Please design the front plate of an operator's box on a filling machine. It carries a touch screen above three push-buttons.

- Screen: cut-out 197 x 141 mm, front frame 214 x 158.
- Start and stop: 22 mm buttons with 29.5 mm bezels. Each has a key, 3 mm wide, above its barrel against turning.
- Emergency stop: 22 mm, with a 40 mm head and no key. It must be easy to hit without touching the others.
- Contact blocks behind the buttons reach 20 mm above and below their centres, and the screen's plugs need room under it.

The box's side wall will be bent to your outline, with 20 mm outside corner radii, and joined to your plate all round. The plate may be up to 300 x 270 mm. Wet hands and hosing; 60 a year.

All openings are flat cut-outs, so the plate is one laser-cut blank of 2 mm stainless 304, without a fold. It is welded to the side wall, which leaves no joint for water.

The outline is 270 x 238 mm with 20 mm corners. The screen's cut-out sits 26 mm above the middle. That leaves 14 mm of plate above the frame and 28 at each side.

The buttons stand in a row, 79 mm below the middle. The emergency stop's 40 mm head then clears the screen's frame by 6 mm, and the contact blocks end about 15 mm below the cut-out. That space and the gaps between the blocks are the room for the plugs. At 66 mm pitch the emergency head is 31 mm from the next bezel, so a flat hand finds it alone.

The holes are 22.3 mm. Start and stop have a notch 3.2 mm wide at the top for their keys, and the emergency stop at the right has none.

The model, in build123d:

```python
"""Box face."""

import math
from build123d import *

X, Y, Z = Vector(1, 0, 0), Vector(0, 1, 0), Vector(0, 0, 1)
CUT = Mode.SUBTRACT


def at(point, way=Z, x=None):
    """The place whose z axis points along way, and whose x axis along x."""
    return Plane(Vector(point), x_dir=x or (Y if abs(Vector(way).X) > 0.9 else X), z_dir=way).location


def outline(points):
    """A face through corners (u, v) or (u, v, radius)."""
    corners, ends = [Vector(p[0], p[1]) for p in points], []
    for k, (p, here) in enumerate(zip(points, corners)):
        if len(p) < 3 or not p[2]:
            ends.append([here])
            continue
        back, ahead = (corners[k - 1] - here).normalized(), (corners[(k + 1) % len(points)] - here).normalized()
        half = math.acos(back.dot(ahead)) / 2
        leg = p[2] / math.tan(half)
        ends.append([here + back * leg, here + (back + ahead).normalized() * (p[2] / math.sin(half) - p[2]), here + ahead * leg])
    edges = []
    for before, this in zip(ends[-1:] + ends, ends):
        if (this[0] - before[-1]).length > 1e-6:
            edges.append(Edge.make_line(before[-1], this[0]))
        if len(this) == 3:
            edges.append(Edge.make_three_point_arc(*this))
    return Face(Wire(edges))


def rect(u0, u1, v0, v1, r=0):
    return [(u0, v0, r), (u1, v0, r), (u1, v1, r), (u0, v1, r)]


def prism(axis, points, a, b, mode=Mode.ADD):
    """An outline extruded from a to b along an axis. Its corners are (y, z) for X, (x, z) for Y and (x, y) for Z."""
    plane, way = {"X": (Plane.YZ, X), "Y": (Plane.XZ, Y), "Z": (Plane.XY, Z)}[axis]
    extrude(Pos(way * min(a, b)) * plane.location * outline(points), abs(b - a), dir=way, mode=mode)


def block(x0, x1, y0, y1, z0, z1, mode=Mode.ADD):
    prism("Z", rect(x0, x1, y0, y1), z0, z1, mode)


def boss(points, way, d, length, mode=Mode.ADD):
    """Round bosses that rise from the points along way."""
    with Locations(*[at(p, way) for p in points]):
        Cylinder(d / 2, length, align=(Align.CENTER, Align.CENTER, Align.MIN), mode=mode)


def drill(points, way, d, depth):
    """Holes that go in at the points along way; tapped holes are drawn at the thread's diameter."""
    boss(points, way, d, depth, CUT)


TOUCH_CW = 197  # cut-out, width
TOUCH_CH = 141  # cut-out, height
BOX_W = 270
BOX_H = 238
BOX_R = 20
BOX_T = 2
SCREEN_UP, BUTTON_DOWN, BUTTON_PITCH = 26, 79, 66


def box_outline(inset=0):
    return rect(inset - BOX_W / 2, BOX_W / 2 - inset, inset - BOX_H / 2, BOX_H / 2 - inset, BOX_R - inset)


with BuildPart() as face:
    prism("Z", box_outline(), -BOX_T, 0)
    block(-TOUCH_CW / 2, TOUCH_CW / 2, SCREEN_UP - TOUCH_CH / 2, SCREEN_UP + TOUCH_CH / 2, -BOX_T, 0, CUT)
    drill([(k * BUTTON_PITCH, -BUTTON_DOWN, 0) for k in (-1, 0, 1)], -Z, 22.3, BOX_T)  # three holes for 22 mm buttons
    for x in (-BUTTON_PITCH, 0):  # notches against turning
        block(x - 1.6, x + 1.6, -BUTTON_DOWN, 13 - BUTTON_DOWN, -BOX_T, 0, CUT)

result = face.part
```
